Four of these keep a lifting deck from moving sideways, so that its lifting screws carry only weight; 600 are needed a year. Measured down from the deck's underside, with the deck lowered, two fixed polymer bushes of 25.15 mm bore fill the depth from 35 to 85 mm, and a rubber wiper lies above them from 30 mm. The deck rises by 50 mm, and may overrun by 5 either way. It offers a round recess of 25.04 mm, 3 mm deep, with an M12 thread 19 mm deep behind it. When the vehicle brakes with a full rack, one rod may take 500 N at the deck.

With the deck up, the bushes end 135 mm below it, so the rod reaches 140 mm down and both bushes stay filled. Another 3 mm sits in the deck's recess, which centres it; the M12 stud only pulls it tight.

I turn it from hardened, chromed shaft steel of 25 mm, because it runs dry in polymer and past a wiper. The lever from the deck to the upper bush is 85 mm when raised: 500 × 85 = 43 N m, or 28 MPa on 25 mm.

A 6 mm cross hole, 12 mm below the deck, takes a bar for tightening, so no wrench marks the chrome. Even with the deck at its lowest the hole stays 10 mm above the wiper. The free end is tapered over 2 mm to find the bushes.

CAD program (CadQuery, mm):

```python
"""Guide rod, drawn upside down: z = 0 is the shoulder, which seats 3 mm inside the deck's recess, and z rises toward the free end."""

import cadquery as cq

ROD_D = 25
ROD_L = 143
ROD_THREAD = (12, 16)
PITCH = {3: 0.5, 4: 0.7, 5: 0.8, 6: 1, 8: 1.25, 10: 1.5, 12: 1.75}


def turn(outside):
    """Revolves (diameter, z) points about z; the list rises in z."""
    axis = [(0, outside[-1][1]), (0, outside[0][1])]
    half = [(d / 2, z) for d, z in outside + axis]
    return cq.Workplane("XZ").polyline(half).close().revolve(360, (0, 0, 0), (0, 1, 0))


def threaded_end(d, length):
    """A threaded stud that hangs from z = 0, with its lead-in and relief."""
    p = PITCH[d]
    return [(d - 1.4 * p, -length), (d, 0.7 * p - length), (d, -2 * p), (d - 1.4 * p, -2 * p), (d - 1.4 * p, 0)]


ROD_PROFILE = threaded_end(*ROD_THREAD) + [(ROD_D, 0), (ROD_D, ROD_L - 2), (ROD_D - 2, ROD_L)]
TOMMY_HOLE = (6, 15)  # diameter, and its distance from the shoulder toward the free end

tommy_hole = (
    cq.Workplane("YZ")
    .center(0, TOMMY_HOLE[1])
    .circle(TOMMY_HOLE[0] / 2)
    .extrude(ROD_D, both=True)
)

result = turn(ROD_PROFILE).cut(tommy_hole)
```
